A linear axis of a dispensing robot needs a lid over its ball screw and guides. It may rest only at its two ends, since the carriage's arms leave at both sides. 300 a year, plus as many shorter ones of the same section for a second axis.

Heights are from the axis's seat, y from its free end.

- Supports: flat tops 79 mm wide at height 53.5 mm, from y 0 to 20 and from y 886 to 896, with M3 threads 15 mm either side of centre at y 5 and 891. At y 896 a housing rises.
- The carriage, 78 mm wide, passes beneath at 52.5 mm. Its arms pass at up to 41 mm and turn upward 44.5 mm from the centre.
- A saddle passes above at 58 mm.
- A motor cover, 86.1 mm wide inside, laps over the last part.
- Dust falls from above. The lid is in view.

The lid spans 866 mm with 1 mm between it and the moving carriage, so stiffness decides the shape. A flat 2.5 mm strip would sag about 5 mm under its own weight. Lips 2 mm thick, running down both sides to height 42 mm, raise the second moment of area to about 2,400 mm⁴. The sag is then 5wL⁴/384EI = 0.3 mm. The lips also stop 1 mm above the carriage's arms.

A long constant section, wanted in two lengths, suits an extrusion in 6063, sawn, drilled and anodised. Width is 86 mm, which passes inside the motor cover and between the arms. The length of 895.5 mm leaves 0.5 mm to the housing.

Two grooves along the top, 7 mm wide and 0.8 mm deep, take the washers of the four M3 screws and lower their heads.

A hand pressing the middle with about 9 N will still bring the lid down to the carriage. It is no shelf.

CAD program (CadQuery, mm):

```python
"""Y cover."""

import cadquery as cq

CLEARANCE = {3: 3.4, 4: 4.5, 5: 5.5, 6: 6.6, 8: 9}
STROKE = 600
CARRIAGE_L = 182
LIMIT_TRIP = 2
RUN_OUT = 15
OVERTRAVEL = LIMIT_TRIP + RUN_OUT
MODULE_W = 86
MODULE_H = 56
COVER_T, COVER_LIP_T, COVER_LIP_Z = 2.5, 2, 42
COVER_TRACKS, COVER_TRACK = 30, (7, 0.8)
COVER_Z = MODULE_H - COVER_T
END_BLOCK_L = 20
COVER_SCREW_Y = 5
BUFFER_L = 8
BUFFER_SEAT = 3
BUFFER_OUT = BUFFER_L - BUFFER_SEAT
STOP_BOLT_L = 45
HOUSING_NOSE = 10


def first_place():
    """The carriage's middle where the working stroke starts."""
    return END_BLOCK_L + BUFFER_OUT + OVERTRAVEL + CARRIAGE_L / 2


housing_y = first_place() + STROKE + OVERTRAVEL + CARRIAGE_L / 2 + STOP_BOLT_L
cover_length = housing_y + HOUSING_NOSE - 0.5
track_w, deep = COVER_TRACK

inside = cq.Workplane("XY", origin=(0, 0, COVER_LIP_Z)).box(
    MODULE_W - 2 * COVER_LIP_T, cover_length, COVER_Z - COVER_LIP_Z, centered=(True, False, False)
)

cover = (
    cq.Workplane("XY", origin=(0, 0, COVER_LIP_Z))
    .box(MODULE_W, cover_length, MODULE_H - COVER_LIP_Z, centered=(True, False, False))
    .edges("|Y and >Z")
    .fillet(COVER_LIP_T)
    .cut(inside)
    .edges("|Y and <Z")
    .fillet(0.6)
)

# tracks along the top
tracks = (
    cq.Workplane("XY", origin=(0, cover_length / 2, MODULE_H - deep))
    .rarray(COVER_TRACKS, 1, 2, 1)
    .rect(track_w, cover_length)
    .extrude(2 * deep)
)
cover = cover.cut(tracks)

# screw holes at the ends, in the tracks
screws = [
    (x, y)
    for x in (-COVER_TRACKS / 2, COVER_TRACKS / 2)
    for y in (COVER_SCREW_Y, housing_y + COVER_SCREW_Y)
]
holes = (
    cq.Workplane("XY", origin=(0, 0, MODULE_H - deep))
    .pushPoints(screws)
    .circle(CLEARANCE[3] / 2)
    .extrude(-(COVER_T - deep))
)

result = cover.cut(holes)
```
